Design the wheel that passes a motor's turn to the hollow reducer at the foot of a robot; 3,000 a year are wanted. It sits on the reducer's input sleeve, whose flat face is the datum: a 127.96 mm spigot stands 10 mm above it, and six M8 threads lie on a 75 mm radius. The driving pinion has 23 teeth of module 3, 28 mm wide from 2 mm below the datum, and its axis is 192 mm away. The wheel carries up to 300 N·m and turns at 740 rpm, in grease, in a round room of 204 mm radius whose roof is 50 mm above the datum.

A centre distance of 192 mm and module 3 leave 105 teeth for the wheel. That shares no factor with 23, so wear spreads over all the teeth. The tip circle is 321 mm, well inside the room.

The pitch line runs at 77.5 rad/s × 0.1575 m = 12 m/s. At that speed rough teeth are loud and wear fast. I start from a forged ring of 16MnCr5, hob it and case-harden it, then grind the bore and the lower face, which hardening distorts, and the flanks. The tooth force is only 300 / 0.1575 = 1.9 kN, and a 24 mm face carries it easily. It is narrower than the pinion, so small errors in height do not matter.

The wheel is a plain flat ring with no hub. Its 128 mm bore centres on the spigot with 0.04 mm of play. Six M8 screws drive it by friction: 6 × 29 kN × 0.1 × 0.075 m = 1.3 kN·m.

CAD program (CadQuery, mm):

```python
"""Centre gear. It turns about z, which points up; the sleeve's flat face, the datum, is at z = 326."""

import math
import cadquery as cq

CLEARANCE = {4: 4.5, 5: 5.5, 6: 6.6, 8: 9, 10: 11, 12: 13.5, 16: 17.5}

J1_MODULE, J1_TEETH = 3, (23, 105)

PRESSURE, BACKLASH = 20, 0.12


def half_tooth(module, teeth, radius):
    """Half the angle of an involute tooth at that radius, in radians."""
    pitch, alpha = module * teeth / 2, math.radians(PRESSURE)
    here = math.acos(min(pitch * math.cos(alpha) / radius, 1))
    return (math.pi * module / 2 - BACKLASH / 2) / (2 * pitch) + math.tan(alpha) - alpha - math.tan(here) + here


CENTRE_GEAR_Z, CENTRE_BORE, CENTRE_BOLT_R = (326, 350), 128, 75

module, teeth = J1_MODULE, J1_TEETH[1]
width = CENTRE_GEAR_Z[1] - CENTRE_GEAR_Z[0]
lead = 0.5

pitch = module * teeth / 2
root, past = pitch - 1.25 * module, pitch + 1.1 * module
foot = max(root + 0.3, pitch * math.cos(math.radians(PRESSURE)))


def flank(tooth, side, radius):
    angle = 2 * math.pi * tooth / teeth + side * half_tooth(module, teeth, radius)
    return (radius * math.cos(angle), radius * math.sin(angle))


blank = (
    cq.Workplane("XY", origin=(0, 0, CENTRE_GEAR_Z[0]))
    .circle(module * (teeth + 2) / 2)
    .circle(CENTRE_BORE / 2)
    .extrude(width)
    .edges("%CIRCLE")
    .chamfer(lead)
)

# sleeve screws
blank = (
    blank.faces(">Z")
    .workplane(origin=(0, 0, CENTRE_GEAR_Z[1]))
    .polarArray(CENTRE_BOLT_R, 0, 360, 6)
    .hole(CLEARANCE[8])
)

space = (
    cq.Workplane("XY", origin=(0, 0, CENTRE_GEAR_Z[0]))
    .moveTo(*flank(0, 1, past))
    .threePointArc(flank(0, 1, pitch), flank(0, 1, foot))
    .lineTo(*flank(0, 1, root))
    .lineTo(*flank(1, -1, root))
    .lineTo(*flank(1, -1, foot))
    .threePointArc(flank(1, -1, pitch), flank(1, -1, past))
    .close()
    .extrude(width)
    .val()
)
spaces = cq.Workplane("XY").polarArray(0, 0, 360, teeth).eachpoint(lambda loc: space.moved(loc))

result = blank.cut(spaces)
```
